Inside an air cylinder, a piston is built from a stack of ring magnets and steel discs clamped between two end pieces. This part runs through the stack and pulls the ends together.

With the datum at mid-length, the stack reaches from −16.25 to +16.25 mm and has 6.5 mm holes. Each end piece starts there with a 6.4 mm bore, 3 mm deep, that must centre on your part. An M5 thread follows, down to 12 mm from the stack's face.

The magnets push each other apart, and the stack can be pulled along with up to 270 N. The part must not bridge the magnets' field. Air may be damp. 1,200 a year.

A magnetic steel core would short the magnets, so this is stainless 303, which also stands damp air and threads well. Bright bar of 6.35 mm fits both the 6.5 mm holes and the 6.4 mm centring bores as it comes, so only the ends are machined.

The shoulders lie at ±18.75 mm. They enter each end piece by 2.5 of its 3 mm, which centres it and leaves 0.5 mm free. The end pieces therefore clamp the stack and never bottom on the shoulder.

Each M5 end is 8 mm long, for 53.5 mm overall, and stops 1.5 mm before the end of the mating thread. A relief of 3.8 mm diameter and 1.6 mm width lets the thread run out at the shoulder. It is the weakest section: 270 / 11.3 = 24 MPa, before the clamping load.

The model, in CadQuery:

```python
"""Piston shaft."""

import cadquery as cq

EDGE = 0.5  # chamfer of the threaded ends
BREAK = 0.3  # chamfer of small edges
M5 = (5, 0.8, 4.2)
STACK_BORE = 32
MAGNETS, MAGNET_T, YOKE_T = 4, 5, 2.5
PITCH = MAGNET_T + YOKE_T
STACK_L = MAGNETS * PITCH + YOKE_T
ROD_D, ROD_PILOT, ROD_THREAD, ROD_RELIEF_D, ROD_RELIEF = 6.35, 2.5, 8, 3.8, 1.6


def ring(outer, inner, length):
    return cq.Workplane("XY").circle(outer / 2).circle(inner / 2).extrude(length)


def groove(piece, root, start, width):
    """Cuts a groove round the outside of a round piece."""
    return piece.cut(ring(2 * STACK_BORE, root, width).translate((0, 0, start)))


ROD_SHOULDER = STACK_L / 2 + ROD_PILOT
ROD_END = ROD_SHOULDER + ROD_THREAD

threads = (
    cq.Workplane("XY")
    .cylinder(2 * ROD_END, M5[0] / 2)
    .edges("%CIRCLE")
    .chamfer(EDGE)
)
shaft = (
    cq.Workplane("XY")
    .cylinder(2 * ROD_SHOULDER, ROD_D / 2)
    .edges("%CIRCLE")
    .chamfer(BREAK)
    .union(threads)
)
shaft = groove(shaft, ROD_RELIEF_D, ROD_SHOULDER, ROD_RELIEF)
shaft = groove(shaft, ROD_RELIEF_D, -ROD_SHOULDER - ROD_RELIEF, ROD_RELIEF)

result = shaft
```
